The apron is the upright wall round the front end of a warehouse robot's chassis. It carries the bumper and a safety scanner, and lets the scanner see out. Datum: floor under the turning centre, y forward, z up.

- Stands on the floor plate (top at z = 35) and follows its edge: flat for x ±50 at y = 835, radius 605 about (±50, 230), 63 straight, radius 90 about (±325, 670), then straight to (±449, 520). For the castors the plate is cut away beyond x = ±260 where y is over 595.
- Deck above at z = 242.
- Scanner, 60 x 60 x 66 high, centred at y = 812 on z = 124, 0.3 kg. It stands on a 4.76 mm steel shelf welded to the apron's inner face. It needs a 180° view at z = 172.
- Bumper, 1.1 kg: M5 threads at z = 110, at (±32, 835) and (±434, 590); its lead leaves at x = 0.
- Castors at (±340, 675) sweep 70 round their axes and rise to z = 84.
- A lamp lead at each corner, z = 225.
- Indoor use; 300 a year.

The wall only has to carry a bumper and the scanner on its shelf, about 1.5 kg in all, and take knocks, so 3.42 mm S355 sheet is enough. It is laser-cut flat, rolled to the plan and welded to the floor plate. It stands 207 mm high, from plate to deck.

Inside the corner the wall lies 71 mm from the castor's axis, and the wheel sweeps 70. I therefore cut an arch round each corner up to z = 98. That clears a risen wheel by 14 mm and leaves 144 mm of wall above.

The scanner stands 7 mm proud of the wall, through a window 64 wide and 70 high. A slot of only 10 mm, z = 167 to 177, runs from the window to x = ±232. There it has passed behind the scanner's centre line, so the full 180° is open while the wall stays whole above and below. The bumper gets four 5.5 mm holes, and the leads get 11 mm holes for grommets.

The part in CadQuery (millimetres):

```python
"""Front apron."""

import math
import cadquery as cq

APRON_T = 3.42
CLEAR = {3: 3.4, 4: 4.5, 5: 5.5, 6: 6.6, 8: 9, 10: 11, 12: 13.5, 16: 17.5}  # ISO 273 clearance holes
HALF_WIDTH = 500
SIDE_END = 380
END_CENTRE, END_R, CORNER_CENTRE, CORNER_R = (50, 230), 605, (325, 670), 90
HOOD_LIP = 22
END_Y = END_CENTRE[1] + END_R
FLOOR = 35
DECK = 242
FRONT_APRON_END = 520
CASTOR_ARCH = 98
BUMPER_Z = 100
BUMPER_H = 20
BUMPER_SCREWS = (32, 590)
SCANNER_Z = 124
SCANNER_W = 60
SCANNER_H = 66
SCAN_SLOT, SCAN_SLOT_END = (167, 177), 72.5  # in the apron, to this angle on the end's arc: a fan of 180 degrees
LAMP_Z = 216
LAMP_H = 18
LEAD_HOLE = 11


def polar(r, degrees, centre=(0, 0)):
    return centre[0] + r * math.cos(math.radians(degrees)), centre[1] + r * math.sin(math.radians(degrees))


def drill(d, depth, point, way):
    """A cutter for a hole from the given point into the part, along way."""
    return cq.Workplane(cq.Plane(origin=point, normal=way)).circle(d / 2).extrude(depth)


def tangent_normal(centre, r, other, other_r):
    """Direction (degrees from +x) of the outward normal of the line that touches both circles."""
    dx, dy = other[0] - centre[0], other[1] - centre[1]
    return math.degrees(math.atan2(dy, dx) + math.acos((r - other_r) / math.hypot(dx, dy)))


SHOULDER_ANGLE = tangent_normal(END_CENTRE, END_R, CORNER_CENTRE, CORNER_R)
TAPER_ANGLE = tangent_normal(CORNER_CENTRE, CORNER_R, (HALF_WIDTH - HOOD_LIP, SIDE_END), 0)


def taper_x(y):
    c, s = polar(1, TAPER_ANGLE)
    return CORNER_CENTRE[0] + (CORNER_R - (y - CORNER_CENTRE[1]) * s) / c


LAMP_ANGLE = (SHOULDER_ANGLE + TAPER_ANGLE) / 2
END_MID_ANGLE = (90 + SHOULDER_ANGLE) / 2
screw_z = BUMPER_Z + BUMPER_H / 2

# the half at +x: round the outside to the square end, and back along the inside
side_end = (taper_x(FRONT_APRON_END), FRONT_APRON_END)
end_r, corner_r = END_R - APRON_T, CORNER_R - APRON_T
apron = (
    cq.Workplane("XY", origin=(0, 0, FLOOR))
    .moveTo(0, END_Y)
    .lineTo(END_CENTRE[0], END_Y)
    .threePointArc(polar(END_R, END_MID_ANGLE, END_CENTRE), polar(END_R, SHOULDER_ANGLE, END_CENTRE))
    .lineTo(*polar(CORNER_R, SHOULDER_ANGLE, CORNER_CENTRE))
    .threePointArc(polar(CORNER_R, LAMP_ANGLE, CORNER_CENTRE), polar(CORNER_R, TAPER_ANGLE, CORNER_CENTRE))
    .lineTo(*side_end)
    .lineTo(*polar(-APRON_T, TAPER_ANGLE, side_end))
    .lineTo(*polar(corner_r, TAPER_ANGLE, CORNER_CENTRE))
    .threePointArc(polar(corner_r, LAMP_ANGLE, CORNER_CENTRE), polar(corner_r, SHOULDER_ANGLE, CORNER_CENTRE))
    .lineTo(*polar(end_r, SHOULDER_ANGLE, END_CENTRE))
    .threePointArc(polar(end_r, END_MID_ANGLE, END_CENTRE), (END_CENTRE[0], END_Y - APRON_T))
    .lineTo(0, END_Y - APRON_T)
    .close()
    .extrude(DECK - FLOOR)
)

# bumper screws
apron = apron.cut(drill(CLEAR[5], APRON_T, (BUMPER_SCREWS[0], END_Y, screw_z), (0, -1, 0)))
apron = apron.cut(drill(CLEAR[5], APRON_T, (taper_x(BUMPER_SCREWS[1]), BUMPER_SCREWS[1], screw_z), (*polar(-1, TAPER_ANGLE), 0)))

# arches in which the castors swivel
arch_start, along = 69, polar(78, TAPER_ANGLE - 90, CORNER_CENTRE)
arch = [polar(END_R - 60, arch_start, END_CENTRE), polar(END_R + 200, arch_start, END_CENTRE), polar(2 * CORNER_R, TAPER_ANGLE, along), polar(CORNER_R / 2, TAPER_ANGLE, along)]
apron = apron.cut(cq.Workplane("XY").polyline(arch).close().extrude(CASTOR_ARCH))

# lamp holes
lamp_at = (*polar(CORNER_R - 10, LAMP_ANGLE, CORNER_CENTRE), LAMP_Z + LAMP_H / 2)
apron = apron.cut(drill(LEAD_HOLE, 2 * HOOD_LIP, lamp_at, (*polar(1, LAMP_ANGLE), 0)))

apron = apron.mirror("YZ", union=True)

# scanner window, the slot for its fan, and the bumper's lead hole
window = (
    cq.Workplane("XZ", origin=(0, END_Y, SCANNER_Z + (SCANNER_H + 4) / 2))
    .rect(SCANNER_W + 4, SCANNER_H + 4)
    .extrude(APRON_T)
    .edges("|Y")
    .fillet(2)
)
(x0, y0), (x1, y1) = [polar(r, SCAN_SLOT_END, END_CENTRE) for r in (END_R - 20, END_R + 60)]
slot = (
    cq.Workplane("XY", origin=(0, 0, SCAN_SLOT[0]))
    .polyline([(x0, y0), (x1, y1), (-x1, y1), (-x0, y0)])
    .close()
    .extrude(SCAN_SLOT[1] - SCAN_SLOT[0])
)
apron = apron.cut(window).cut(slot).cut(drill(LEAD_HOLE, APRON_T, (0, END_Y, screw_z), (0, -1, 0)))

result = apron
```
